Two D cells in a flashlight are pushed forward by a spring. We need the piece that halts them, so that neither the thrust nor a fall reaches the lamp.

Datum: the rear face of an inward bead in the brass barrel, z = 0, forward positive. The bead's opening is 32 mm, with its rear corner rounded 0.9 mm. On one side a window 7.2 mm wide cuts through the bead. A plastic liner with a 34.6 mm bore ends at z = 0, and the piece is cemented into it. The front cell, up to 34.2 mm across, must come to rest with its shoulder at z = -1.8. Its pip, up to 9.5 mm across, and a 7 mm contact need free passage. Ahead of the bead, stay within 33 mm diameter and behind z = 4, because a live strip passes outside.

The barrel is earthed and the cell's top may be live. Load: 24 N steady, and 1.9 J from the cells in a 1 m fall. Quantity: 250,000 a year. The works' moulds are plain two-part ones.

The stop has to insulate as well as carry thrust, and ABS does both in one moulding.

A flange 1.8 mm thick sets the cell's shoulder where it is wanted. It is 34.4 mm across, 0.1 mm a side inside the liner, and its flat lies on the bead from 16.9 to 17.2 mm radius, outside the bead's rounded corner. Less the window and the gate's flat, that is about 28 mm², so 24 N presses with 0.9 MPa. The fall still has to be tested. The 24 mm bore clears pip and contact and leaves a broad ring under the cell's shoulder.

A spigot 31.8 mm across and 2.5 mm long centres the stop in the bead. Its wall is 1.5 mm, close to the flange's thickness, and slightly tapered for the mould. The corner between spigot and flange is rounded 0.9 mm to nest on the bead.

The gate needs a place where its scar cannot foul the liner. A flat 0.6 mm deep on the rim puts it 0.7 mm clear.

CAD program (OpenSCAD, mm):

```openscad
// Cell stop.

$fn = 96;

SHELL = 0.5;
STEP_R = 0.4;
CEMENT_GAP = 0.1;
LINER_D = 35.4;  // guides the cells and covers strip and rivets
LINER_WALL = 0.4;
STOP_T = 1.8;  // keeps the cells' thrust off lamp and strip
STOP_BORE = 24;
STOP_SPIGOT_L = 2.5;
STOP_WALL = 1.5;
STOP_PLAY = 0.1;
GATE_FLAT = 0.6;  // on the stop's rim: it keeps the gate's vestige clear of the liner
BEAD_R = 16.5;
DRAFT_STEP = 0.05;
ARC_STEPS = 12;  // facets per fillet

function xy(c) = [c[0], c[1]];
function unit(v) = v / norm(v);

// Points of the arc with radius r that rounds corner p between its neighbours.
function fillet(before, p, after, r) =
    let (
        a = unit(before - p),
        b = unit(after - p),
        half = acos(a * b) / 2,
        inward = unit(a + b),
        across = unit(a - b),
        centre = p + inward * r / sin(half)
    )
    [for (i = [0 : ARC_STEPS])
        let (t = (90 - half) * (1 - 2 * i / ARC_STEPS))
        centre + r * (across * sin(t) - inward * cos(t))];

// A profile through corners [x, y] or [x, y, radius].
module outline(corners) {
    n = len(corners);
    polygon([
        for (i = [0 : n - 1])
            let (c = corners[i])
            each len(c) > 2
                ? fillet(xy(corners[(i + n - 1) % n]), xy(c), xy(corners[(i + 1) % n]), c[2])
                : [c]
    ]);
}

STOP_R = LINER_D / 2 - LINER_WALL - CEMENT_GAP;
STOP_SPIGOT_R = BEAD_R - SHELL - STOP_PLAY;

inside = STOP_SPIGOT_R - STOP_WALL;

module stop() {
    difference() {
        rotate_extrude()
            outline([
                [STOP_BORE / 2, -STOP_T],
                [STOP_R, -STOP_T, LINER_WALL],
                [STOP_R, 0],
                [STOP_SPIGOT_R, 0, STEP_R + SHELL],
                [STOP_SPIGOT_R - DRAFT_STEP, STOP_SPIGOT_L, STOP_WALL / 2],
                [inside + DRAFT_STEP, STOP_SPIGOT_L],
                [inside, 0, STOP_WALL / 2],
                [STOP_BORE / 2 + DRAFT_STEP, 0],
            ]);
        translate([STOP_R - GATE_FLAT, -STOP_R, -STOP_R])
            cube([STOP_R, 2 * STOP_R, 2 * STOP_R]);
    }
}

stop();
```
